At the tip of a screwdriving head this part loosens and locks an M4 nut, 7 mm across flats and 3.2 high, with its screw standing up to 4 mm above it, while a 2.96 mm bit turns and slides through the middle and needs guiding. Its datum is the flange face of the hollow shaft that drives it: ahead of that face the shaft has a 14.97 mm pilot for 3.5 mm and then a hexagon 10.97 across flats up to 12 mm, a hand collar with an M20 x 1 thread reaches over it to 8 mm, and the bit's tip rests at 69 mm with at least 20 mm to be left in view. It carries 1.6 N m, 2.5 at peak, and a 35 N end push, may not exceed 10.5 mm diameter in the first 18 mm from the work, and is needed 120 times a year.

Access decides the nose: 9.5 mm diameter over 21 mm. The nut hexagon is 7.15 mm across flats, or 8.26 over its corners, which leaves a wall of 0.62 mm behind the mouth's bevel. At 2.5 N m the torsion there is 16 × 2,500 × 9.5 / (π(9.5⁴ − 8.26⁴)) = 35 MPa. The nut's corners also push outward, so I take 42CrMo4, turned, broached and hardened, and the nose still has to be tested.

The hexagon is 3.5 mm deep, just over the nut's height, behind a bevelled mouth. The 5.8 mm bore beyond it lets the screw's end in. A 6 mm seat, 20 mm behind the mouth, takes a 3 x 6 x 6 bush that guides the bit.

At the rear, an 11.03 mm hexagon takes the torque and a 15 mm bore centres the part on the shaft. The M20 x 1 thread, 6 mm long, therefore only clamps. The part is 44 mm long, so 25 mm of bit shows.

CAD program (FreeCAD, mm):

```python
"""Nut socket. z runs from its mouth toward the shaft, whose flange face lies at z = 44. Constants in _Y and _Y0 are stations along the head's spindle, with the mouth at -86 and the flange face at -42."""

import math
import FreeCAD as App
import Part
from FreeCAD import Vector

LEAD_IN = 0.3
SLIP = 0.03
DRILL_POINT = 0.3  # height of a 118 degree point, in diameters
SOCKET_Y, SOCKET_D, SOCKET_CONE_Y, SOCKET_BODY_Y, SOCKET_BODY_D = -86, 9.5, -65, -60, 21
NUT_AF, NUT_DEPTH, NUT_BEVEL = 7.15, 3.5, 0.8  # ISO 4032 M4 nut
COLLAR_Y0 = -50
COLLAR_THREAD = 20
THREAD_RELIEF = 2.5
SHAFT_Y0 = -54
PILOT_Y = -46
FLANGE_Y0 = -42
SHAFT_D = 15
SHAFT_BORE = 7.8
SHAFT_AF = 11
BIT_BUSH_D = 6
BIT_BUSH_L = 6
BIT_BUSH_Y = -66
SOCKET_BORE, NUT_WAY, NUT_ROOM, TAIL_ROOM = 5.8, 7, 4.5, 3


def stepped(start, steps, inside=False, lead=LEAD_IN):
    """(diameter, z) along a turned face, z from the station start. A step is (diameter, end station), or (diameter, end station, diameter there) for a cone; corners that stand out get a lead-in."""
    way, points, y = -1 if inside else 1, [], start
    for k, (d, end, *cone) in enumerate(steps):
        last = cone[0] if cone else d
        before = k == 0 or way * (d - steps[k - 1][-1 if len(steps[k - 1]) > 2 else 0]) > 2.5 * lead
        after = k == len(steps) - 1 or way * (last - steps[k + 1][0]) > 2.5 * lead
        points += [(d - way * 2 * lead, y), (d, y + lead)] if before and not cone else [(d, y)]
        points += [(last, end - lead), (last - way * 2 * lead, end)] if after and not cone else [(last, end)]
        y = end
    return [(round(d, 3), round(y - start, 3)) for k, (d, y) in enumerate(points) if k == 0 or (d, y) != points[k - 1]]


def drill_point(d0, d1, y):
    """The step of a bore that a drill's point leaves, from d0 at the station y to d1."""
    return d0, y + DRILL_POINT * abs(d1 - d0), d1


SOCKET_OUT = stepped(SOCKET_Y, [(SOCKET_D, SOCKET_CONE_Y), (12, SOCKET_BODY_Y, SOCKET_BODY_D), (SOCKET_BODY_D, COLLAR_Y0 - 0.5), (COLLAR_THREAD, FLANGE_Y0)], lead=0.2)
SOCKET_IN = stepped(SOCKET_Y, [(NUT_WAY + 2 * NUT_BEVEL, SOCKET_Y + NUT_BEVEL, NUT_WAY), (NUT_WAY, SOCKET_Y + NUT_ROOM), drill_point(NUT_WAY, SOCKET_BORE, SOCKET_Y + NUT_ROOM), (SOCKET_BORE, BIT_BUSH_Y),
                               (BIT_BUSH_D, BIT_BUSH_Y + BIT_BUSH_L), drill_point(BIT_BUSH_D, SHAFT_BORE, BIT_BUSH_Y + BIT_BUSH_L), (SHAFT_BORE, SHAFT_Y0 - TAIL_ROOM),
                               drill_point(SHAFT_BORE, SHAFT_AF, SHAFT_Y0 - TAIL_ROOM), (SHAFT_AF, PILOT_Y), (SHAFT_D, FLANGE_Y0)], True, 0.2)
SOCKET_HEXES = [(NUT_AF, 0, NUT_DEPTH), (SHAFT_AF + SLIP, SHAFT_Y0 - 1 - SOCKET_Y, PILOT_Y - SOCKET_Y)]
SOCKET_RELIEF = (COLLAR_THREAD - 1.6, COLLAR_Y0 - 0.5 - SOCKET_Y, COLLAR_Y0 - 0.5 + THREAD_RELIEF - SOCKET_Y)


def half_section(outside, inside):
    """The face that a turned piece is revolved from."""
    points = [Vector(d / 2, 0, z) for d, z in [*outside, *inside[::-1]]]
    return Part.Face(Part.makePolygon(points + points[:1]))


def hexagon(af, z):
    """Corners of a hexagon, the first toward +x."""
    return [Vector(af / math.sqrt(3) * math.cos(math.radians(a)), af / math.sqrt(3) * math.sin(math.radians(a)), z) for a in range(0, 360, 60)]


def hexagon_bore(af, z0, z1):
    corners = hexagon(af, z0)
    return Part.Face(Part.makePolygon(corners + corners[:1])).extrude(Vector(0, 0, z1 - z0))


def groove(d, z0, z1, to):
    return half_section([(to, z0), (to, z1)], [(d, z0), (d, z1)]).revolve(Vector(0, 0, 0), Vector(0, 0, 1), 360)


socket = half_section(SOCKET_OUT, SOCKET_IN).revolve(Vector(0, 0, 0), Vector(0, 0, 1), 360)
socket = socket.cut(groove(*SOCKET_RELIEF, SOCKET_BODY_D))
for bore in SOCKET_HEXES:
    socket = socket.cut(hexagon_bore(*bore))

result = socket.removeSplitter()
Part.show(result)
```
